A tilting leg support hangs between two base walls on a pair of hand knobs. Each knob has an M8 stud that is both the pivot and the clamp. I need the thread that it screws into.

It goes into a 13 mm hole in a 3 mm steel side plate. Measured from the plate's inner face, a driven arm passes 4 mm further in, and patients' fingers can get there, so stay low and leave no corners. On the outer face lies a rubber washer, 1 mm thick with a 13.4 mm bore, and then the base's wall, which the part must not touch. The stud's end reaches 2.4 mm inside the inner face.

The knob pulls outwards with about 1 kN, and the thread must never turn in the plate. Two per trainer make 3,000 a year.

The knob pulls outwards, so the flange goes on the inside: the clamp force presses it against the plate, and the weld only has to stop it from turning.

The flange is 20 mm across, which gives a 3.5 mm ring round the hole. It is 1 mm thick at the rim and rises as a low cone to 2 mm. That leaves 2 mm to the passing arm and no hexagon corners to catch a finger.

A 12.8 mm barrel fills the 13 mm hole and runs 3.5 mm outwards. It ends 0.5 mm beyond the plate, inside the washer's bore and 0.5 mm short of the base's wall. Flange and barrel together give the M8 thread 5.5 mm, over four turns, where the bare sheet would give little more than two.

It is turned from S235 bar, which welds readily to a steel plate. The cone is cut in a second chucking, and the nut is coated along with its plate.

CAD program (CadQuery, mm):

```python
"""Weld nut."""

import cadquery as cq

WELD_NUT_D, WELD_NUT_H, WELD_NUT_RIM, WELD_NUT_HOLE, WELD_NUT_BARREL = 20, 2, 1, 13, 3.5  # a low cone, which stays out of the plane of the driven arm


def turned(points):
    """The round piece of a half section (diameter, z)."""
    return cq.Workplane("XZ").polyline([(d / 2, z) for d, z in points]).close().revolve(360, (0, 0), (0, 1))


barrel, end = WELD_NUT_HOLE - 0.2, -WELD_NUT_BARREL
nut = turned([(8, end), (barrel - 0.6, end), (barrel, end + 0.3), (barrel, 0), (WELD_NUT_D, 0), (WELD_NUT_D, WELD_NUT_RIM), (barrel, WELD_NUT_H), (8, WELD_NUT_H)])

result = nut
```
